Six tap leads at 10 kV have to cross over the earthed top yoke of a transformer core and stay 30 mm above it. Design the bridge that carries them; each unit has three, so 4,500 a year.

Datum: the yoke's middle line, at the level of its top. Two insulating rails lie at that same level, one on each side, from 86 mm out to at least 156 mm. Each has an M8 bolt at 142 mm. When the coils are pressed, the rails sink by up to 10 mm while the yoke stays; a 0.5 mm band may lie on it. The bridge must clear both; past 72 mm the yoke is 12 mm lower. A cleat 30 mm wide shuts down on the leads from above, with an M8 bolt at 80 mm on each side, whose head is below. No metal is allowed, and the oil reaches 100 °C.

Dry beech insulates well in oil, stands its heat and costs little. A bar of 30 × 30 mm, 320 mm long, is sawn, and a router cuts one recess across its underside.

The thickness of 30 mm puts the leads 30 mm above the rails, which is the distance they need from the yoke. With the rails fully sunk only 20 mm remain; that misses the target and has to be tested. The rails' travel takes 10 mm of the recess's depth, and the band 0.5 mm. A depth of 10.5 mm would leave no gap: when the coils are fully pressed, the bridge would touch the band. The recess is therefore 12 mm deep, which keeps the bridge 1.5 mm clear. It is 190 mm long and ends 9 mm outside the rails' inner edges, so the bar lands on the rails alone.

Four 9 mm holes take the M8 bolts. The outer two, at 142 mm, hold the bar to the rails. The inner two, at 80 mm, open into the recess, which has room for the heads of the cleat's bolts, as the yoke is lower there. Above it 18 mm of wood remain, plenty for six thin leads.

The model, in CadQuery:

```python
"""Yoke tie. Bridges the top yoke from rail to rail without touching it, and carries the tap leads 30 above it."""

import cadquery as cq

CLEAR = {6: 6.6, 8: 9, 10: 11, 12: 13.5, 16: 18, 20: 21}
BAND_T = 0.5
PRESS_TRAVEL = 10  # the rails can sink so far when the coils are pressed
RAIL_BOLT_Y = 142
YOKE_TIE_W = 30
YOKE_TIE_T = 30
BAND_GAP = 1.5  # left over the band when the rails have sunk all the way
YOKE_TIE_RECESS = (190, PRESS_TRAVEL + BAND_T + BAND_GAP)
CLEAT_BOLT_Y = 80
CLEAT_TIP = 18
YOKE_TIE = (YOKE_TIE_T, [CLEAT_BOLT_Y, RAIL_BOLT_Y])
SIDES = (-1, 1)
UP = (True, True, False)


def cross_strip(thickness, bolts_y, gap, gaps_y):
    """A strip along y, with gaps (width, depth) across its underside."""
    gaps = (
        cq.Workplane("XY")
        .pushPoints([(0, y) for y in gaps_y])
        .box(YOKE_TIE_W, *gap, centered=UP)
    )
    return (
        cq.Workplane("XY")
        .box(YOKE_TIE_W, 2 * (max(bolts_y) + CLEAT_TIP), thickness, centered=UP)
        .cut(gaps)
        .pushPoints([(0, s * y) for y in bolts_y for s in SIDES])
        .circle(CLEAR[8] / 2)
        .cutThruAll()
    )


result = cross_strip(*YOKE_TIE, YOKE_TIE_RECESS, [0])
```
